The head of a 400 mm robot turns on a servo whose horn is fixed to the top of the torso, and this part carries that horn. From the neck axis, the horn is a disc 20 mm across with a centring pilot 7.3 mm in diameter and 0.5 mm high, and four screw holes on a 14 mm circle. The torso's walls have inner faces 19.25 mm ahead, 21.25 mm behind and 52.25 mm to each side. They offer M2 threads at x ±42.5, 13.5 mm ahead and 15.5 mm behind. Two shoulder servos' leads come up at x ±18.5 from directly beneath and must turn rearward within 12 mm of the axis line. The neck can stall at 1.78 N m, and the head weighs about 70 g. The part should lift off together with the head. We build 1,000 robots a year.

A flat blank is enough, since all the threads are in the neighbours. It is laser-cut aluminium 5052-H32, 103.7 × 39.7 mm, which leaves 0.4 mm to every wall, so it drops in and lifts out with the head attached.

The 7.5 mm eye centres on the horn's pilot, and four 2.2 mm holes take the horn's screws from below. At stall each screw carries 1.78 / (4 × 0.007) = 64 N. The four outer holes are countersunk to 4.4 mm, so the top stays flush. The countersink is 1 mm deep; in 1.5 mm sheet that leaves a 0.5 mm land, while 1 mm sheet would be cut to a knife edge.

Two rounded windows, 10 × 16 mm, let the shoulder leads rise and turn back. They start 3.5 mm outside the horn's rim, so the horn keeps its full seat.

CAD program (CadQuery, mm):

```python
"""Top plate. Spans the shoulders and carries the neck's horn; it lifts off with the head. The shoulder servos' leads turn in its windows."""

import cadquery as cq

WIDTH = 190
SHEET = 1.5
EDGE_GAP = 0.4
M2_CLEAR = 2.2
SINK = 4.4
SINK_HOLE = 2.4
SERVO_HALF = 10
HORN_SIDE, IDLER_SIDE = 19.25, 21.25  # the case's two faces from the middle of the joint
CASE_HALF, CASE_SHIFT = (HORN_SIDE + IDLER_SIDE) / 2, (HORN_SIDE - IDLER_SIDE) / 2
BOOT_AT = -14.5
DISC_FACE = 25.5
DISC_CIRCLE = 14
DISC_HOLES = [(DISC_CIRCLE / 2 * i, DISC_CIRCLE / 2 * j) for i, j in ((1, 0), (0, 1), (-1, 0), (0, -1))]
YOKE_REACH = 25
YOKE_EYE = 7.5
SHOULDER_X = WIDTH / 2 - SERVO_HALF - SHEET
TORSO_HALF = SHOULDER_X - YOKE_REACH - DISC_FACE + HORN_SIDE
TOP_HOLE = (42.5, 14.5)
TOP_HOLES = [(i * TOP_HOLE[0], j * TOP_HOLE[1] - CASE_SHIFT) for i in (1, -1) for j in (-1, 1)]
LEAD_X = TORSO_HALF - HORN_SIDE + BOOT_AT
LEAD_WINDOW = (10, 16, 4)


windows = (
    cq.Workplane("XY")
    .pushPoints([(side * LEAD_X, LEAD_WINDOW[2]) for side in (1, -1)])
    .rect(*LEAD_WINDOW[:2])
    .extrude(-SHEET)
    .edges("|Z")
    .fillet(3)
)

plate = (
    cq.Workplane("XY", origin=(0, -CASE_SHIFT, 0))
    .rect(2 * (TORSO_HALF - EDGE_GAP), 2 * (CASE_HALF - EDGE_GAP))
    .extrude(-SHEET)
    .edges("|Z")
    .fillet(1)
    .cut(windows)
    .faces(">Z")
    .workplane(origin=(0, 0, 0))
    .hole(YOKE_EYE)
    .pushPoints(DISC_HOLES)
    .hole(M2_CLEAR)
    .pushPoints(TOP_HOLES)
    .cskHole(SINK_HOLE, SINK, 90)
)

result = plate
```
